A trip actuator holds its armature up by magnets until a current pulse cancels their pull; a spring then throws it down 9 mm. This part is the fixed pole that the armature is held against. Datum: the inner face of the steel frame's top, measured downward.

- The frame's top is 2 thick, with a 4.1 hole on the axis.
- The pole face must lie 16 below the datum.
- The throwing spring surrounds the part: 7.8 inside diameter, 23 N when compressed.
- A 3 mm stainless plunger reaches 12 up past the pole face. The part must guide it, and still hold its tip when it is down.
- The armature is 10 square, flat, and has to be held firmly against the spring.
- Some thousands of trips, no lubrication. 3,000 a year.

The part is a magnetic path first, so it is mild steel, turned from bar in one chucking. A thin zinc coat of 5 µm protects it and adds hardly any gap at the pole.

The diameter is 7.4, as large as the 7.8 spring allows with 0.2 clear all round. A blind bore of 3.2 guides the plunger with 0.2 of play. It is 12.6 deep, so the plunger's tip never touches bottom, and with the armature down 3 mm still remain inside. Inside its 0.1 chamfer the pole face is then a flat ring of 33 mm². To balance 23 N it needs about 1.3 T, which mild steel carries with some reserve for a firmer hold.

At the top a 4 mm spigot passes through the frame and is spun over to a 5.4 head. The shoulder round it seats flat on the frame, which gives the flux a close joint and sets the pole face at 16.

CAD program (CadQuery, mm):

```python
"""Actuator core, drawn riveted.

z points up from the actuator's foot: the brief's datum, the inner face of the frame's top, lies at z = 35 and the pole face at z = 19.
"""

import cadquery as cq

ACTUATOR_H = 37
ACTUATOR_T = 2
ACTUATOR_POLE = 19
ACTUATOR_CORE_D = 7.4
ACTUATOR_SPRING_L = ACTUATOR_H - ACTUATOR_T - ACTUATOR_POLE
PLUNGER_GUIDE = (3, 31)

# core, spigot through the plate and its spun head
core = (
    cq.Workplane("XY", origin=(0, 0, ACTUATOR_POLE))
    .circle(ACTUATOR_CORE_D / 2)
    .extrude(ACTUATOR_SPRING_L)
    .faces(">Z")
    .workplane()
    .circle(4 / 2)
    .extrude(ACTUATOR_T)
    .faces(">Z")
    .workplane()
    .circle((4 + 2 * 0.7) / 2)
    .extrude(0.7)
)

# lead-in at both ends
core = core.faces("<Z or >Z").edges().chamfer(0.1)

# bore for the plunger guide
core = (
    core.faces("<Z")
    .workplane(origin=(0, 0, ACTUATOR_POLE))
    .hole(PLUNGER_GUIDE[0] + 0.2, PLUNGER_GUIDE[1] + 0.6 - ACTUATOR_POLE)
)

result = core
```
